One finger frees a pair of locking pliers through this lever, which rocks on a 3 mm pin inside the channel of the moving handle. From the pin, with z toward the jaw tips and x toward the other handle, the channel's walls are 12 mm apart inside and 16 mm outside. Its floor supports the lever at x = -7.15 mm, 26 mm ahead of the pin, and a link's hardened lobe presses down at x = -5.65 mm, from about 17 mm ahead of the pin. Rocking 12.5° must lift that link 12° about its own pivot, 59 mm ahead of the pin. The finger comes in between the handles and pushes toward the channel with about 140 N. The other handle starts at x = 24 mm, and fingers must not be pinched. Plan for 200,000 a year, in damp and grit.

The lobe's face stands only 1.5 mm above the floor's point of support, so the arm must be thin, yet it is also a beam. A channel pressed from 1.5 mm 16MnCr5 strip answers both: its floor fills the gap and its side walls give stiffness and carry the pin holes.

When the pliers are locked, the lobe presses on the arm between the pin and the floor's support, so the floor takes 17/26 of that load, about two thirds, and the pin the rest.

The arm reaches 32 mm ahead of the pin, which keeps it under the lobe as the contact moves outward. The paddle reaches 59.5 mm behind. A finger 50 mm from the pin has about three times the leverage of a lobe at 17 mm.

The body is 11.6 mm wide, to rock between the walls. The paddle widens to 15 mm, for the finger and to land on the walls' edges at the end of the stroke. It stays about 10 mm clear of the other handle. The lever is case-hardened against the lobe, tumbled and nickel plated.

CAD program (CadQuery, mm):

```python
"""Release lever."""

import math

import cadquery as cq

PIN_D = 3.2
STRIP = 1.5
LEVER_W, PADDLE_W = 11.6, 15
LEVER_R, LEVER_MOUTH, ARM_X, ARM_Z, PADDLE_Z = 3.5, 20, -7.15, 32, -59.5
LEVER_BACK = [(ARM_X, 38, 0), (ARM_X, -2.5, 30), (10, -66, 0)]
LEVER_PLAN = [(LEVER_W / 2, 42, 0), (LEVER_W / 2, -30, 30), (PADDLE_W / 2, -46, 30), (PADDLE_W / 2, -70, 0)]
LEVER_EDGE = [(-3, ARM_Z + 2, 0), (4, 4, 6), (4, -5, 10), (1.5, -14, 15), (14, -50, 18), (8, -62, 0), (-10, -62, 0), (-10, ARM_Z + 2, 0)]


def outline(corners, plane="XZ", inset=0):
    """A closed outline through (x, y, radius) corners; the first corner is sharp."""
    points = [cq.Vector(x, y, 0) for x, y, _ in corners]
    sketch = cq.Workplane(plane).moveTo(points[0].x, points[0].y)
    for i in range(1, len(corners)):
        corner, r = points[i], corners[i][2]
        if r:
            a = (points[i - 1] - corner).normalized()
            b = (points[(i + 1) % len(points)] - corner).normalized()
            half = a.getAngle(b) / 2
            start = corner + a * (r / math.tan(half))
            middle = corner + (a + b).normalized() * (r / math.sin(half) - r)
            end = corner + b * (r / math.tan(half))
            sketch = sketch.lineTo(start.x, start.y).threePointArc((middle.x, middle.y), (end.x, end.y))
        else:
            sketch = sketch.lineTo(corner.x, corner.y)
    sketch = sketch.close()
    if inset:
        sketch = sketch.offset2D(-inset, "intersection")
    return sketch


def mirrored(half):
    return [*half, *((-y, z, r) for y, z, r in half[::-1])]


def trough(back, plan, radius, mouth, inset=0):
    """The solid that a pressed channel wraps; mouth is the x of its open side."""
    ends = [(mouth, z, 0) for x, z, _ in (back[-1], back[0]) if x != mouth]
    return (
        outline(back + ends, inset=inset)
        .extrude(20, both=True)
        .intersect(outline(mirrored(plan), "YZ", inset).extrude(60, both=True))
        .edges()
        .filter(lambda e: abs((e.startPoint() - e.endPoint()).z) > 0.01 and abs(e.Center().x - mouth) > inset + 0.01)
        .fillet(radius - inset)
    )


def trim(channel, edge, width, top, tail):
    """Trims a channel to its side outline, and rounds its tail."""
    plan = mirrored([(width / 2 + 1, top, 0), (width / 2 + 1, tail, width / 2)])
    return (
        channel
        .intersect(outline(edge).extrude(20, both=True))
        .intersect(outline(plan, "YZ").extrude(40, both=True))
    )


def lever_trough(inset=0):
    return trough(LEVER_BACK, LEVER_PLAN, LEVER_R, LEVER_MOUTH, inset)


part = lever_trough().cut(lever_trough(STRIP))
part = trim(part, LEVER_EDGE, PADDLE_W, ARM_Z, PADDLE_Z)

result = part.cut(cq.Workplane("XZ").circle(PIN_D / 2).extrude(20, both=True))
```
